Along the left foot of a robot's steel leg frame, one part joins four 30 mm square legs above to two swivel castors below. From the line through both castor pivots, the legs' centres lie 65 mm inboard and 42 mm outboard, at 155 mm ahead of and behind the cabinet's middle; the castors sit 152 mm ahead and 172 mm behind, each with a 54 x 92 mm plate, four M6 holes on 38 x 76 mm, and a wheel that touches the floor 26 mm off its pivot and swings 76 mm around it, with its top 26 mm below the plate's top. One castor may carry 600 N, the drive base's side passes 87 mm inboard, and 60 are needed a year for indoor use.

Legs and castors sit at almost the same stations, so one 4 mm plate in S235 can hold both: pads at the ends and a narrower waist between.

The leg pads stand 5 mm proud of the legs for the welds, but only 1 mm on the inboard side. That leaves 6 mm to the drive base; 5 mm there would leave 2 mm.

A castor hangs between two legs 107 mm apart. With the wheel swung inboard, the inner leg takes 600 × (42 + 26) / 107 = 381 N. At the neck beside the castor plate, 38 mm from that leg's centre and 40 mm wide, this gives 14,480 / 107 = 135 MPa, under the steel's 235.

The 80 mm waist is stiffened by two flanges folded down to 26 mm. Counted from the castor plates' top they end 22 mm down, 4 mm above the wheels. They stop short of both castor plates.

CAD program (CadQuery, mm):

```python
"""Left rail."""

import cadquery as cq

CLEAR = {3: 3.4, 4: 4.5, 5: 5.5, 6: 6.6, 8: 9, 10: 11}  # clearance holes, ISO 273 medium
TUBE = 30
LEG_X, LEG_Y = (175, 282), 155
RAIL_T, RAIL_LAND, RAIL_INNER_LAND, RAIL_WAIST, RAIL_FLANGE, RAIL_FLANGE_Y = 4, 5, 1, (205, 285), 26, (-100, 120)
RAIL_HOLE_D, RAIL_HOLE = 8, (226, 90)
CASTOR_X, CASTOR_Y = 240, (-152, 172)  # one track front and back, wide enough for the wheels to swing past the base
CASTOR_HOLES = (38, 76)
CASTOR_EDGE = 8
CASTOR_PLATE = tuple(pitch + 2 * CASTOR_EDGE for pitch in CASTOR_HOLES)
SIDES = (-1, 1)


def corners(pitch, x=0, y=0):
    """The four corners of a hole pattern about x, y."""
    return [(x + i * pitch[0] / 2, y + j * pitch[1] / 2) for i in SIDES for j in SIDES]


def pads(length, width, r, points):
    """Plates with rounded corners, their tops at z = 0."""
    return cq.Workplane("XY").pushPoints(points).rect(length, width).extrude(-RAIL_T).edges("|Z").fillet(r)


def channel(inner, outer):
    """Bent sheet: the waist with a flange down each side, the flanges' ends chamfered."""
    middle = ((inner + outer) / 2, sum(RAIL_FLANGE_Y) / 2)
    width, length = outer - inner, RAIL_FLANGE_Y[1] - RAIL_FLANGE_Y[0]
    base = cq.Workplane("XY", origin=(*middle, -RAIL_FLANGE))
    inside = (
        base.rect(width - 2 * RAIL_T, length)
        .extrude(RAIL_FLANGE - RAIL_T)
        .edges("|Y and >Z")
        .fillet(RAIL_T)
    )
    return (
        base.rect(width, length)
        .extrude(RAIL_FLANGE)
        .edges("|Y and >Z")
        .fillet(2 * RAIL_T)
        .cut(inside)
        .edges("|X and <Z")
        .chamfer(14)
    )


def make_right_rail():
    """Pads for legs and castors, and a flanged waist; origin on top, on the line of the castors."""
    inner, outer = (x - CASTOR_X for x in RAIL_WAIST)
    flat = RAIL_T * 2
    leg_x = (sum(LEG_X) + RAIL_LAND - RAIL_INNER_LAND) / 2 - CASTOR_X
    leg_pads = pads(
        LEG_X[1] - LEG_X[0] + TUBE + RAIL_LAND + RAIL_INNER_LAND,
        TUBE + 2 * RAIL_LAND,
        5,
        [(leg_x, s * LEG_Y) for s in SIDES],
    )
    castor_pads = pads(*CASTOR_PLATE, CASTOR_EDGE, [(0, y) for y in CASTOR_Y])
    return (
        cq.Workplane("XY")
        .pushPoints([((inner + outer) / 2, 0)])
        .rect(outer - inner - 2 * flat, 2 * LEG_Y)
        .extrude(-RAIL_T)
        .union(leg_pads)
        .union(castor_pads)
        .union(channel(inner, outer))
        .pushPoints([p for y in CASTOR_Y for p in corners(CASTOR_HOLES, 0, y)])
        .circle(CLEAR[6] / 2)
        .cutBlind(-RAIL_T)
        .pushPoints([(RAIL_HOLE[0] - CASTOR_X, RAIL_HOLE[1])])
        .circle(RAIL_HOLE_D / 2)
        .cutBlind(-RAIL_T)
    )


result = make_right_rail().mirror("YZ")
```
